Design the horizontal edge member of a box-shaped fan cabinet, 455 mm long between two plastic corner pieces. The corners are 18 mm square outside, flush with the member, and push a 14.8 mm square leg with crush ribs to 15.4 mm 30 mm into each end. Two sheet panels meet at this edge, at right angles. Measured from the cabinet's outer edge, each panel starts at 18.5 mm and its rim reaches 6.6 mm inward from the outer face. Each is held by ST4.8 tapping screws 28 mm from the edge and 176 mm either side of the middle, in seats whose undersides lie 2.9 mm below the outer face. A 5 x 5 mm foam tape under each rim seals at 25 to 40% squeeze. Suction adds about 29 N per panel, and a person lifting the cabinet may put 170 N on the middle. Indoor use; 18,000 a year.

The section is constant and has to hold, seal and locate two panels, so it is an aluminium 6063-T6 extrusion, sawn to 455 mm and drilled.

The core is an 18 mm square tube with 1.5 mm walls. Its 15 mm hollow crushes the 15.4 mm ribs. Lifted at the middle, it sees 170 x 455 / 4 = 19,300 N mm. On a section modulus of about 500 mm³ that is 39 MPa, well under the alloy's yield, with the lips not counted.

Two identical lips, mirrored about the diagonal, reach 33 mm from the edge. Each starts with a groove 5 mm wide and 10 mm deep. The panel's 6.6 mm rim leaves 3.4 mm there, which squeezes the tape by 32%. Beyond it a land lies 2.9 mm below the face, so the screw seats bear on metal and set that squeeze. The land is 4.8 mm thick, three pitches of an ST4.8 screw, with 4.1 mm pilot holes. The outer edge is rounded to 5 mm.

CAD program (CadQuery, mm):

```python
"""Long bar."""

import cadquery as cq

SHEET = 0.91
WIDTH = 525
BAR, BAR_WALL, EDGE = 18, 1.5, 5
CORNER = 35  # along each edge
LIP, GROOVE, GROOVE_DEPTH, LAND = 33, 5, 10, 4.8  # the lip: a groove for the panel's edge, a land for its screws
SCREW_IN, SCREW_PITCH = 28, 352
SEAT_DEPTH = 2
PILOT = 4.1
LAND_DEPTH = SEAT_DEPTH + SHEET

LONG_SCREWS = (-SCREW_PITCH / 2, SCREW_PITCH / 2)

length = WIDTH
half = length / 2 - CORNER


def square_bar(size, radius):
    """A square bar at the origin with one rounded corner."""
    return (
        cq.Workplane("XY")
        .rect(size, size, centered=False)
        .extrude(half, both=True)
        .edges("|Z and <X and <Y")
        .fillet(radius)
    )


def lip():
    """The lip along one side of the bar, with the screw holes in its land."""
    step = BAR + GROOVE
    body = (
        cq.Workplane("XY")
        .polyline([
            (BAR, GROOVE_DEPTH),
            (step, GROOVE_DEPTH),
            (step, LAND_DEPTH),
            (LIP, LAND_DEPTH),
            (LIP, LAND_DEPTH + LAND),
            (step + LAND / 2, LAND_DEPTH + LAND),
            (step + LAND / 2, GROOVE_DEPTH + BAR_WALL),
            (BAR, GROOVE_DEPTH + BAR_WALL),
        ])
        .close()
        .extrude(half, both=True)
        .edges("|Z and (not <X)")
        .fillet(0.4)
    )
    pilots = (
        cq.Workplane("XZ", origin=(0, LAND_DEPTH, 0))
        .pushPoints([(SCREW_IN, z) for z in LONG_SCREWS])
        .circle(PILOT / 2)
        .extrude(-(LAND + 2))
    )
    return body.cut(pilots)


side = lip()
bore = square_bar(BAR - 2 * BAR_WALL, EDGE - BAR_WALL).translate((BAR_WALL, BAR_WALL, 0))

bar = (
    square_bar(BAR, EDGE)
    .cut(bore)
    .union(side)
    .union(side.mirror((1, -1, 0)))
)

result = bar
```
